- Lets an aileron's torque tube turn in its three brackets, dry, down to -75 °C.
- Datum: the bracket's middle plane. The bracket is nylon, 13 mm wide, with a reamed 24 mm bore.
- The tube is carbon, 20 mm across, and hardly shrinks in the cold.
- At the middle bracket the tube is also held endwise. A 28 mm collar on it has its face at -9 mm, and a flat lever on it has its face at +7 mm. Neither may rub on the bracket. The other two brackets use the same part.
- Motion: 20° each way at up to 70° a second.
- Load: the servo's peak of 12 Nm on a 40 mm arm, at the middle bracket: 300 N at neutral and about 410 N at full throw.
- 36 a year.

Cold decides the bore. Acetal runs dry on carbon, but from 20 °C to -75 °C it shrinks by 20 x 110e-6 x 95 = 0.21 mm across the bore, and the tube does not follow. The press fit, 24.08 mm in a 24 mm hole, closes the bore by another 0.04 mm. I bore it to 20.35 mm, so that 0.1 mm of play is left at the coldest.

A 28 mm flange, 2.4 mm thick, ends at -8.9 mm and runs against the collar. The other end stands 0.4 mm out of the bracket, at +6.9 mm, and meets the lever. So acetal takes the end thrust on both sides, with 0.2 mm of float in all.

The bush is 15.8 mm long, and 410 N presses on it with about 1.3 MPa. It is turned from tube, parted off and faced.

The model, in CadQuery:

```python
"""Hinge bush."""

import cadquery as cq

TORQUE_TUBE = (20, 0.5)
BRACKET = 13
BRACKET_BORE = 24
PRESS = 0.08  # a bush in its bore
LEAD = 0.3

result = (
    cq.Workplane("XY", origin=(0, 0, -8.9))
    # flange
    .circle(28 / 2)
    .extrude(8.9 - BRACKET / 2)
    .edges("%CIRCLE")
    .chamfer(LEAD)
    # spigot, pressed into the bracket
    .faces(">Z")
    .workplane()
    .circle((BRACKET_BORE + PRESS) / 2)
    .extrude(BRACKET / 2 + 6.9)
    .faces(">Z")
    .edges()
    .chamfer(LEAD)
    # bore for the torque tube, with a lead-in at each mouth
    .faces(">Z")
    .workplane()
    .hole(TORQUE_TUBE[0] + 0.35)
    .edges("%CIRCLE")
    .edges(cq.selectors.RadiusNthSelector(0))
    .chamfer(LEAD)
)
```
